Design the layer between battery and main board in a small egg-shaped robot. It holds the battery down, screens the board from below and earths it. 20,000 a year, in a dry interior.

Datum: the egg's axis, y to the rear, heights from the table. The battery's top is at 64.8 mm, and a 1.5 mm foam pad on it should end up 1 mm thick. Four pillars, 4.6 mm across, end at 66.4 mm at (±13.3, -13) and (±10, 20), each with a 2 mm screw up its middle. The board's underside is at 67.4 mm, with bare earth rings round those screws. Elsewhere it must not touch metal. Pegs of 2 mm stand at (±29.6, 0) to locate the part.

Stay within a 66 mm circle. Forward of y = -20 the board's antenna needs air below it. Tubes 7.3 mm across come down past the part at (±24.6, -14.2) and (±19.4, 19.4), each with an arm about 7.6 mm wide that runs outward from it. Wires rise at (±17.8, -13.2), (±12.8, 13.4), (26.8, 13.2), (-24.6, 14.2) and (0, 29).

Screening and earthing need metal, and a flat part at this volume suits a progressive die. I choose 1 mm galvanised DX51D, which won't rust indoors and makes good contact.

The plate's underside lies at 65.8 mm, 1 mm above the battery, as the foam asks. The board has to sit higher, so each screw place is embossed upward by 0.6 mm. The embosses touch the board's earth rings and hold the rest of the plate 0.6 mm away from it. Underneath, each emboss is a 4.8 mm pocket that drops over a pillar's 4.6 mm top. A 2.3 mm hole passes the screw.

The outline starts as a 63 mm circle. It is cut straight at y = -18.5, behind the antenna, and notched at the corners for tubes and wires, with one more notch at the rear. Two open forks, 2.15 mm wide, slip over the locating pegs. The corners are rounded by 1 mm, those at the forks' mouths by 0.5 mm.

The part in CadQuery (millimetres):

```python
"""Frame plate. Holds the cell down and screens the main board, whose earth rings lie on its four embosses. Its underside is z = 0, which is 65.8 above the table."""

import math
import cadquery as cq


def spot(radius, azimuth):
    """A place in plan; the azimuth runs from the face (-y) toward +x."""
    return radius * math.sin(math.radians(azimuth)), -radius * math.cos(math.radians(azimuth))


def pair(x, y):
    return [(x, y), (-x, y)]


FOOT_CIRCLE_R = 28.4
CASE_SCREWS = [spot(FOOT_CIRCLE_R, 60), spot(FOOT_CIRCLE_R, -60), *pair(19.4, 19.4)]
SCREW_HOLE_D = 2.3
PEG_D = 2
PEG_PLAY = 0.15
STACK_PEGS = pair(29.6, 0)
PILLARS = [*pair(13.3, -13), *pair(10, 20)]
FRONT_RISER = (17.8, -13.2)
REAR_RISER = (12.8, 13.4)
KEY_RISER_Y = 29
PLATE_T = 1
PLATE_D = 63
PLATE_FRONT_Y = -18.5
EMBOSS_D = 4.8
EMBOSS_H = 0.6
MAIN_NOTCH_W = 9
MAIN_REAR_Y = 10.9


def shelf(d, front_y, thickness):
    """A circle, cut straight at the front and notched to pass the tubes and the wires."""
    (_, fy), (rx, _), half = CASE_SCREWS[0], CASE_SCREWS[2], MAIN_NOTCH_W / 2
    r = d / 2

    def across(v):
        """The other coordinate of a point on the circle."""
        return math.sqrt(r**2 - v**2)

    front_x, front_notch_y = FRONT_RISER[0] - 0.6, fy + half
    rear_x, step_x, step_y = REAR_RISER[0] - 1.8, rx - half, REAR_RISER[1] + 2
    key_x, key_y = 5, KEY_RISER_Y - 1.5
    mid_x = (step_x + key_x) / 2
    body = (
        cq.Workplane("XY")
        .moveTo(0, front_y)
        .lineTo(front_x, front_y)
        .lineTo(front_x, front_notch_y)
        .lineTo(across(front_notch_y), front_notch_y)
        .threePointArc((r, 0), (across(MAIN_REAR_Y), MAIN_REAR_Y))
        .lineTo(rear_x, MAIN_REAR_Y)
        .lineTo(rear_x, step_y)
        .lineTo(step_x, step_y)
        .lineTo(step_x, across(step_x))
        .threePointArc((mid_x, across(mid_x)), (key_x, across(key_x)))
        .lineTo(key_x, key_y)
        .lineTo(0, key_y)
        .close()
        .extrude(thickness)
        .mirror("YZ", union=True)
        .edges("|Z")
        .fillet(1)
    )
    # forks for the locating pegs
    forks = (
        cq.Workplane("XY")
        .pushPoints([(x + math.copysign(2, x), y) for x, y in STACK_PEGS])
        .slot2D(4 + PEG_D + PEG_PLAY, PEG_D + PEG_PLAY)
        .extrude(thickness)
    )
    return (
        body.cut(forks)
        .edges("|Z")
        .filter(lambda e: abs(e.Center().y) < PEG_D and abs(e.Center().x) > r - 0.5)
        .fillet(0.5)
    )


emboss = cq.Solid.makeCone(EMBOSS_D / 2 + EMBOSS_H, EMBOSS_D / 2, EMBOSS_H)
embosses = cq.Workplane("XY").pushPoints(PILLARS).eachpoint(lambda loc: emboss.moved(loc))
screw_holes = cq.Workplane("XY").pushPoints(PILLARS).circle(SCREW_HOLE_D / 2).extrude(PLATE_T + EMBOSS_H)

result = (
    shelf(PLATE_D, PLATE_FRONT_Y, PLATE_T)
    .union(embosses.translate((0, 0, PLATE_T)))
    .cut(embosses)
    .cut(screw_holes)
)
```
